This is the hub and magnet core of an oil-splashed clutch, 400 a year, passing up to 650 Nm. Heights count from its rear face, angles from the keyway. It sits on a 55 mm shaft with a 16 × 10 key and ends at 50, where a bush is held by two M4 × 40 screws from the rear (radius 33, at 54° and 234°). It houses a taped coil, 100.2 to 129.8 mm across and 33.4 long. An armature, 74 to 150 mm across, stops at 50.3. Seven plates (77 involute spaces, module 2, 20°, bore 151) slide between 21 and 49. A backing ring, bore 157.95, pushes rearwards at 10.5 with 8.9 kN. An insulated slip ring, bore 178, lies from 1.5 to 9.5; a lead reaches it at 90°, and the coil's other lead is soldered to the body at the same angle, radius 40. Two 6 mm dowels (radius 44, at −36° and 144°) start at 35. Four 7.8 mm pins (radius 43, from 9°) ride on springs 7.5 mm across, seated at 18.

The body carries both flux and torque, so I turn it from an annealed S235 billet, which is magnetic and easy to machine. The coil groove runs from 99 to 131 mm and is open at the pole face. Its 15 mm floor gives π × 99 × 15 = 4,665 mm² for the flux, more than the 3,400 mm² of inner pole that faces the armature.

The teeth have 157 mm tips, so the backing ring passes over them to its 158 mm seat and bears on a 174 mm flange. Between seat and teeth, a groove 4.5 mm wide and 148.5 mm across lets the gear shaper run out.

The flange leaves 2 mm all round for the slip ring's insulation, and a groove 1 mm deep locks the resin. A channel 8 mm wide and 7 mm deep in the rear face takes the leads. The screw heads seat 17 mm deep, so the screws reach 7 mm into the bush.

The part in CadQuery (millimetres):

```python
"""Magnet body."""

from math import acos, cos, degrees, radians, sin, tan
import cadquery as cq

BORE = 55
KEY_W = 16
KEY_DEPTH = 4.3
LENGTH = 70
BREAK = 0.3
EDGE = 0.5
RING_W = 8
RING_Z = 1.5
FLANGE_D, RING_BORE = 174, 178
LOCK_W, LOCK_DEPTH = 3, 1  # grooves in flange and ring that the cast insulation locks into
WASHER_T = 1
WASHER_Z, LOCK_Z = RING_Z + RING_W, RING_Z + (RING_W - LOCK_W) / 2
SHOULDER_Z = WASHER_Z + WASHER_T
OUTER_PLATES = 6
WAVE_H = 0.25
MODULE, TEETH, PRESSURE_ANGLE = 2, 77, 20  # the plates' 151 mm bore passes over the 150 mm armature
TIP_PLAY = 0.5
RELIEF_W = 4.5
SEAT_D = 158
SEAT_L = 6
TIP_D = MODULE * (TEETH + 1.5)
ROOT_D = MODULE * (TEETH - 2.5)
RELIEF_D, RELIEF_Z = ROOT_D - EDGE, SHOULDER_Z + SEAT_L
TEETH_Z = RELIEF_Z + RELIEF_W
COLLAR_T = 4.7
BOSS_H = 0.3
SLACK = 1.2  # end play of the released plates
STROKE = SLACK + OUTER_PLATES * WAVE_H
ARMATURE_T, AIR_GAP = 12, 0.3  # the gap is that of the engaged clutch
ARMATURE_TOP = LENGTH - BOSS_H - COLLAR_T
ARMATURE_Z = ARMATURE_TOP - ARMATURE_T
POLE_Z = ARMATURE_Z - STROKE - AIR_GAP
GROOVE_IN, GROOVE_OUT, GROOVE_Z = 99, 131, 15
LEAD_W, LEAD_DEPTH, LEAD_END_R, LEAD_ANGLE = 8, 7, 44, 90
SOLDER_R = 92
COIL_R = (GROOVE_IN + GROOVE_OUT) / 4
DOWELS = 2
DOWEL_R = 44
DOWEL_ANGLE = -36
DOWEL_Z = 35
DOWEL_SEAT = 5.98
PINS, PIN_R, PIN_ANGLE = 4, 43, DOWEL_ANGLE + 45
PIN_D = 8
PIN_L = 16
SPRING_L = 19
REAM_STOCK, REAM_SHORT = 0.2, 1  # the reamer stops short of a blind hole's floor
BOLTS, BOLT_R, BOLT_ANGLE = 2, 33, DOWEL_ANGLE + 90
BOLT_Z = 17
BOLT_CLEAR = 4.3
BOLT_RECESS = 7.5
PIN_Z = ARMATURE_Z - PIN_L
SPRING_Z = PIN_Z - SPRING_L


def polar(radius, angle):
    return radius * cos(radians(angle)), radius * sin(radians(angle))


DOWEL_XY = [polar(DOWEL_R, DOWEL_ANGLE + i * 360 / DOWELS) for i in range(DOWELS)]
PIN_XY = [polar(PIN_R, PIN_ANGLE + i * 360 / PINS) for i in range(PINS)]
BOLT_XY = [polar(BOLT_R, BOLT_ANGLE + i * 360 / BOLTS) for i in range(BOLTS)]


def ring(outside, inside, height):
    """A plain ring that stands on z = 0."""
    return cq.Workplane("XY").circle(outside / 2).circle(inside / 2).extrude(height)


def keyway():
    return cq.Workplane("XY").box(BORE / 2 + KEY_DEPTH, KEY_W, LENGTH, centered=(False, True, False))


def lead_channel():
    """The radial channel in the rear of body and slip ring."""
    return (
        cq.Workplane("XY")
        .pushPoints([polar((LEAD_END_R + SOLDER_R) / 2, LEAD_ANGLE)])
        .slot2D(SOLDER_R - LEAD_END_R + LEAD_W, LEAD_W, LEAD_ANGLE)
        .extrude(LEAD_DEPTH)
    )


def lock_band():
    """The ribs of the cast insulation, which fill a groove in the flange and one in the slip ring."""
    return ring(RING_BORE + 2 * LOCK_DEPTH, FLANGE_D - 2 * LOCK_DEPTH, LOCK_W).translate((0, 0, LOCK_Z))


def toothed_disc(root_d, tip_d, height):
    """A disc with the outline of the spline."""
    pitch_d, pressure = MODULE * TEETH, radians(PRESSURE_ANGLE)

    def half_tooth(d):
        roll = acos(pitch_d * cos(pressure) / d)
        return 90 / TEETH + degrees(tan(pressure) - pressure - tan(roll) + roll)

    def flank(tooth, side):
        return [polar(d / 2, tooth * 360 / TEETH + side * half_tooth(d)) for d in (root_d, pitch_d, tip_d)]

    outline = cq.Workplane("XY").moveTo(*flank(0, -1)[0])
    for tooth in range(TEETH):
        rising, falling = flank(tooth, -1), flank(tooth, 1)
        if tooth:
            outline = outline.lineTo(*rising[0])
        outline = (
            outline.threePointArc(rising[1], rising[2])
            .threePointArc(polar(tip_d / 2, tooth * 360 / TEETH), falling[2])
            .threePointArc(falling[1], falling[0])
        )
    return outline.close().extrude(height)


# flange, seat and relief
body = (
    cq.Workplane("XY")
    .circle(FLANGE_D / 2)
    .extrude(SHOULDER_Z)
    .faces("<Z")
    .edges()
    .chamfer(EDGE)
    .union(cq.Workplane("XY").circle(SEAT_D / 2).extrude(RELIEF_Z).faces(">Z").edges().chamfer(BREAK))
    .union(cq.Workplane("XY").circle(RELIEF_D / 2).extrude(TEETH_Z))
)

# spline
spline = (
    cq.Workplane("XY")
    .circle(TIP_D / 2)
    .extrude(POLE_Z - TEETH_Z)
    .faces(">Z")
    .edges()
    .chamfer(EDGE)
    .intersect(toothed_disc(ROOT_D, TIP_D + 2 * TIP_PLAY, POLE_Z - TEETH_Z))
)
body = body.union(spline.translate((0, 0, TEETH_Z)))

# bore and keyway
body = body.cut(cq.Workplane("XY").circle(BORE / 2).extrude(POLE_Z))
body = (
    body.edges("%CIRCLE")
    .filter(lambda e: abs(e.radius() - BORE / 2) < 1e-3)
    .chamfer(EDGE)
    .cut(keyway())
)

# coil groove
body = body.cut(ring(GROOVE_OUT, GROOVE_IN, POLE_Z).translate((0, 0, GROOVE_Z)))

# dowel and pin holes
for places, d, floor in (DOWEL_XY, DOWEL_SEAT, DOWEL_Z - REAM_SHORT), (PIN_XY, PIN_D, SPRING_Z):
    drilled = (
        cq.Workplane("XY", origin=(0, 0, floor))
        .pushPoints(places)
        .circle(round(d - REAM_STOCK, 1) / 2)
        .extrude(POLE_Z)
    )
    reamed = (
        cq.Workplane("XY", origin=(0, 0, floor + REAM_SHORT))
        .pushPoints(places)
        .circle(d / 2)
        .extrude(POLE_Z)
    )
    body = body.cut(drilled).cut(reamed)

# bolt holes, recessed from the rear
body = body.cut(cq.Workplane("XY").pushPoints(BOLT_XY).circle(BOLT_CLEAR / 2).extrude(POLE_Z))
body = body.cut(cq.Workplane("XY").pushPoints(BOLT_XY).circle(BOLT_RECESS / 2).extrude(BOLT_Z))

# insulation groove and lead passage
body = body.cut(lock_band()).cut(lead_channel())
body = body.cut(
    cq.Workplane("XY").pushPoints([polar(COIL_R, LEAD_ANGLE)]).circle(LEAD_W / 2).extrude(GROOVE_Z)
)

result = body
```
